The tether of an underwater vehicle ends in an upright, oil-filled can. Please design what closes the can's top and lets everything in and out.

Measured from the centre of the can's rim: the can is 110 mm outside and 92 mm in the bore, with four M4 threads at radius 50.5 mm, on the diagonals. The terminal block inside begins 54 mm below the rim.

Five fittings screw in from above, each with a 12 mm stem and a face seal: the tether gland and the power connector (both M20 × 1.5, 27 mm across flats), a signal connector and a bleed plug (7/16-20 UNF, 17 mm) and an oil elbow (7/16-20 UNF, 14 mm). An earth wire with an M3 ring lug ends on the underside.

The oil stays 0.5 bar above the sea at any depth, and a wire grip takes the tether's pull. Sea water, ten a year.

Depth hardly loads this lid. Half a bar on a 92 mm bore lifts it with 0.05 × 6,650 = 330 N, which four M4 screws hold easily. The fittings set its size instead.

The flange is 16 mm thick, enough for threads 14 mm deep under the 12 mm stems. The five ports stand evenly on a 28 mm radius, 33 mm apart. That clears the 27 mm hexagons, and the two M20 ports are not neighbours, which leaves room for a spanner. Their edges stay 6 mm inside the O-ring groove's floor.

A 16 mm spigot centres the lid and carries one 2.5 mm O-ring, squeezed by 20%. It ends 38 mm above the terminal block. The earth screw's M3 thread is blind, in the middle of the underside.

I turn it from 6061-T6 bar, mill the ports and anodise it. That film insulates, so the earth screw's thread and a 10 mm circle of the face round it are masked and stay bare; the oil keeps them from corroding. Two M4 jacking holes free it for service.

CAD program (CadQuery, mm):

```python
"""Termination lid."""

from math import cos, radians, sin

import cadquery as cq

CAP_T = 16
SPIGOT = 16
BOTTLE_D = 110
BOTTLE_SEAT = 92
BOTTLE_SCREW_R = 50.5
CAN_PORT_R = 28
PORT_D, PORT_DEPTH = 11.11, 14  # 7/16-20 UNF, for micro circular wet-mate connectors
GLAND_D = 20  # M20 x 1.5
PITCH = {3: 0.5}
TAP_DRILL = {3: 2.5, PORT_D: 9.9, GLAND_D: 18.5}
CLEARANCE = {4: 4.5}
CORD = 2.5  # O-ring cord, of 90 Shore A, which holds 0.05 MPa
GLANDS = {CORD: (2, 3.4)}  # cord: depth from the bore, width


def polar(r, angle):
    return r * cos(radians(angle)), r * sin(radians(angle))


def circle_of(r, count, first=0):
    return [polar(r, first + 360 * k / count) for k in range(count)]


def drill(spots, d, depth):
    """Bores that go up from the outer face of the cap."""
    return cq.Workplane("XY", origin=(0, 0, -CAP_T)).pushPoints(spots).circle(d / 2).extrude(depth)


CAP_GROOVE = 8
BOTTLE_SCREWS = circle_of(BOTTLE_SCREW_R, 4, 45)
CAN_PORTS = dict(zip(("feed", "level", "tether", "oil", "bleed"), circle_of(CAN_PORT_R, 5, 54)))


def make_termination_lid():
    # An end cap: its shoulder lies on z = 0 and its spigot points to +z.
    r = BOTTLE_SEAT / 2 - 0.04
    depth, width = GLANDS[CORD]
    lid = (
        cq.Workplane("XZ")
        .polyline([
            (0, -CAP_T),
            (BOTTLE_D / 2 - 1, -CAP_T),
            (BOTTLE_D / 2, 1 - CAP_T),
            (BOTTLE_D / 2, 0),
            (r, 0),
            (r, CAP_GROOVE),
            (BOTTLE_SEAT / 2 - depth, CAP_GROOVE),
            (BOTTLE_SEAT / 2 - depth, CAP_GROOVE + width),
            (r, CAP_GROOVE + width),
            (r, SPIGOT - 1),
            (r - 1, SPIGOT),
            (0, SPIGOT),
        ])
        .close()
        .revolve(360, (0, 0), (0, 1))
    )

    # earth screw
    lid = (
        lid.faces(">Z").workplane(origin=(0, 0, 0))
        .cboreHole(TAP_DRILL[3], 3, 7, depth=7 + 3 * PITCH[3])
    )

    lid = lid.cut(drill(BOTTLE_SCREWS, CLEARANCE[4], CAP_T))

    # a cap's own screws, driven in here, push it out of its tube
    jacking = circle_of(BOTTLE_SCREW_R, 2)
    lid = lid.cut(drill(jacking, 4, CAP_T)).cut(drill(jacking, CLEARANCE[4], CAP_T / 2))

    for name, p in CAN_PORTS.items():
        thread = GLAND_D if name in ("feed", "tether") else PORT_D
        lid = lid.cut(drill([p], TAP_DRILL[thread], CAP_T + SPIGOT)).cut(drill([p], thread, PORT_DEPTH))
    return lid


result = make_termination_lid()
```
